This face gear takes a motor's drive round a right angle in a small greased gearbox. It is carried on a knurled brass seat 5.06 mm across and 2.4 mm long. Take the seat's free end as the datum plane; a 7 mm thrust flange lies just behind it.

The motor's brass pinion has 9 teeth, module 0.5, 20 degrees, with a tip radius of 2.9 mm and a root radius of 1.78 mm. Its axis crosses the gear's axis at right angles, 5.7 mm above the datum, and the pinion spans 7 to 12 mm from the gear's axis. A fixed sleeve stands 10 mm from the gear's axis. The reduction wanted is about 3.4 to 1, at 12,000 rpm on the motor and 1.5 mN m at most. The position of the motor may vary by a few hundredths of a millimetre. Ten a year.

Thirty-one teeth give 3.44 to 1. The tooth load is only 0.0015 / 0.00225 = 0.7 N, so acetal is strong enough, and it runs quietly on a metal pinion.

The gear is a turned cup, 18 mm across and 3.8 mm high, 1 mm clear of the sleeve. Its floor is 2.4 mm thick to fill the seat, and the 16 mm recess lets the pinion's inner end pass over it.

The gaps are cut with a 60 degree pointed cutter. At radius 8.4 mm the tooth pitch is 1.703 mm, and 1.703 x cos 30° = 1.475 mm, almost exactly the pinion's base pitch. The cutter rises toward that radius and sinks on both sides of it, so each tooth is thickest there. Contact stays at 8.4 mm and the tooth ends never touch, even with the motor slightly out of place.

The part in CadQuery (millimetres):

```python
"""Crown. A face gear with barrelled teeth: they are thickest at radius 8.4, where they have the motor pinion's base pitch, so their ends never touch."""

from math import radians, tan
import cadquery as cq

MOUTH = 0.2
CROWN_TEETH = 31
SEAT_L = 2.4
GEAR_BORE = 5
CROWN_D, CROWN_RECESS_D, CROWN_H, CROWN_GROOVE_ANGLE = 18, 16, 3.8, 60
CROWN_GROOVE = [(7.6, 1.37), (8.4, 1.25), (9.4, 1.6)]  # radius, depth of a tooth gap


def turned(*corners):
    """A half section through (radius, z) corners, revolved about z."""
    return cq.Workplane("XZ").polyline(corners).close().revolve(360, (0, 0, 0), (0, 1, 0))


slope = tan(radians(CROWN_GROOVE_ANGLE / 2))
sections = [
    cq.Wire.makePolygon(
        [
            cq.Vector(radius, 0, CROWN_H - depth),
            cq.Vector(radius, depth * slope, CROWN_H),
            cq.Vector(radius, -depth * slope, CROWN_H),
        ],
        close=True,
    )
    for radius, depth in CROWN_GROOVE
]
gap = cq.Solid.makeLoft(sections, True)
gaps = cq.Workplane("XY").polarArray(0, 180 / CROWN_TEETH, 360, CROWN_TEETH).eachpoint(gap)

crown = turned(
    (GEAR_BORE / 2, 0),
    (CROWN_D / 2, 0),
    (CROWN_D / 2, CROWN_H),
    (CROWN_RECESS_D / 2, CROWN_H),
    (CROWN_RECESS_D / 2, SEAT_L),
    (GEAR_BORE / 2 + MOUTH, SEAT_L),
    (GEAR_BORE / 2, SEAT_L - MOUTH),
).cut(gaps)

result = crown
```
